Two sealed lead-acid batteries stand side by side on a steel tray in a moving vehicle. Please design what goes between them and the tray. It must stop them sliding and rattling, and keep them off the screw heads.

With the datum at the tray's centre, x forward, the tray is 165 mm long and 400 mm wide inside. Its front lip has an inside bend radius of 2 mm. Each battery is 165 × 197 mm and weighs 12 kg, and the pair is centred. Domed screw heads, Ø10.5 and 3.3 mm high, stand up at (66, ±140) and (−66, ±45). The hatch leaves at most 8 mm of height under the batteries. Traces of acid are possible. One goes in each vehicle, 150 a year.

Grip, some give and resistance to acid point to EPDM rubber. A flat sheet needs no mould, so it is laser-cut.

The thickness comes from the screw heads. At 4 mm the mat stands 0.7 mm above them and uses half the height allowed. The batteries weigh 235 N together, only about 4 kPa over the mat, so it hardly compresses and the gap remains. Four 13 mm holes clear the heads by more than 1 mm all round.

It is 161 mm long, 2 mm short at each end, so it lies flat beside the bend of the front lip. At 368 mm wide it supports both batteries except for the outer 13 mm of each.

The part in CadQuery (millimetres):

```python
"""Battery mat."""

import cadquery as cq

TRAY_FEET = [(x, s * y) for x, y in ((-178, 140), (-310, 45)) for s in (1, -1)]
BATTERY, BATTERY_X, MAT_T = (165, 197, 170), -244, 4

TRAY_SCREWS = [(x - BATTERY_X, y) for x, y in TRAY_FEET]

mat = (
    cq.Workplane("XY")
    .box(BATTERY[0] - 4, 2 * BATTERY[1] - 26, MAT_T, centered=(True, True, False))
    .edges("|Z")
    .fillet(6)
    .faces(">Z")
    .workplane(origin=(0, 0, MAT_T))
    .pushPoints(TRAY_SCREWS)
    .hole(13)
)

result = mat
```
